Spent stain, buffer and rinse from a slide stainer drip into a tank that the operator pulls out at the front and empties. It must take the waste of 800 slides at 1.6 mL each, and still be carried without slopping.

Datum: x from the left guide's inner face, y from the guides' front edges, z from the floor it slides on. Left and right are as seen from behind the tank, looking out toward the operator. The guides are 12 mm thick and 221 apart, and stop the tank when it is pushed home. The drain is 10 mm across and ends at x 211, 55 behind the front edges, z 74. A bar over the tank has its underside at z 73.5. There is 145 of depth behind the front edges, and the tank may stand out 15 in front.

Its front should hide the left guide's edge and half of the right one; a panel beside the left guide ends at x -12.5, and a drawer's front begins at x 227.5.

The waste holds methanol and dyes. Yearly need: 400.

Waste of 800 x 1.6 mL is 1.3 L, and the tank must not leak at a seam. Polypropylene resists methanol and dye, and moulding gives one seamless piece. At 400 a year the tool is a heavy charge, which I accept for that.

The body is 219 wide, 1 mm clear of each guide, 133 deep and 71 high, so it passes 2.5 mm under the bar. Walls are 2.5 mm with 1° draft. Inside it averages about 213 x 130 x 68.5, or 1.9 L. The 1.3 L stands about 48 mm deep, leaving 20 mm against slopping. The drain's centre falls 6.5 mm inside the right wall.

The front is 238 wide and 3.2 thick; it laps the guides' edges and lands on them as the stop. Its top turns 13 mm forward and 9 down as a finger lip. The tank opens upward and the lip downward, so the mould parts straight, without slides.

CAD program (FreeCAD, mm):

```python
"""Waste tank.

The origin is the middle of the body's width, at the guides' front edges and the rim:
x 110.5, y 0, z 71 from the brief's datum. +y points out to the operator, +z up.
"""

import math

import FreeCAD as App
import Part
from FreeCAD import Vector

DEPTH = 372
FLOOR_Z = 16
PARTITION_T = 12
PARTITION_Y = (222, 359)
FRONT_Y, BIN_TOP, LIP_H = PARTITION_Y[1], 87, 9
BIN_WALL = 2.5
DRAFT = 1
TANK_L = 133
TANK_X = (-75, 144)


def span(u0, u1, v0, v1, z=0, front=0, back=0):
    """A rectangle between bounds; front is the corner radius at its low-y side, the tank's rear, and back that at its high-y side."""
    corners = []
    for x, y, radius, start in (
        (u0, v0, front, 180),
        (u1, v0, front, 270),
        (u1, v1, back, 0),
        (u0, v1, back, 90),
    ):
        out = math.radians(start + 45)
        centre = Vector(x, y, z) - Vector(math.cos(out), math.sin(out), 0) * (radius * math.sqrt(2))
        angles = [math.radians(start + turn) for turn in (0, 45, 90)]
        corners.append([centre + Vector(math.cos(a), math.sin(a), 0) * radius for a in angles])

    edges = []
    for i, corner in enumerate(corners):
        edges.append(Part.LineSegment(corners[i - 1][2], corner[0]).toShape())
        if corner[0].distanceToPoint(corner[2]) > 1e-6:
            edges.append(Part.Arc(*corner).toShape())
    return Part.Wire(edges)


def tapered(u0, u1, v0, v1, depth, taper, front=0, back=0):
    """A rectangle between bounds at z = 0, drawn down and narrowing by the taper angle."""
    inset = depth * math.tan(math.radians(taper))
    top = span(u0, u1, v0, v1, 0, front, back)
    bottom = span(
        u0 + inset, u1 - inset, v0 + inset, v1 - inset, -depth,
        max(front - inset, 0), max(back - inset, 0),
    )
    return Part.makeLoft([top, bottom], True, True)


width = TANK_X[1] - TANK_X[0]
length = TANK_L
wings = (PARTITION_T + 0.5, PARTITION_T / 2 + 0.5)

height, left, right = BIN_TOP - FLOOR_Z, -width / 2 - wings[0], width / 2 + wings[1]
lip = DEPTH - FRONT_Y

box = tapered(-width / 2, width / 2, -length, 3.2, height, DRAFT, front=8)
box = box.fuse(tapered(left, right, 0, 3.2, height, DRAFT / 2))
box = box.fuse(tapered(left, right, lip - 2.2, lip, LIP_H, DRAFT))
box = box.fuse(tapered(left, right, 1, lip - 1, BIN_WALL, DRAFT))
box = box.removeSplitter()

room = tapered(
    BIN_WALL - width / 2, width / 2 - BIN_WALL, BIN_WALL - length, 3.2 - BIN_WALL,
    height - BIN_WALL, DRAFT, front=8 - BIN_WALL, back=8 - BIN_WALL,
)
floor_edges = [e for e in room.Edges if e.CenterOfMass.z < BIN_WALL - height + 0.1]
room = room.makeFillet(1.5, floor_edges)

result = box.cut(room).removeSplitter()
Part.show(result)
```
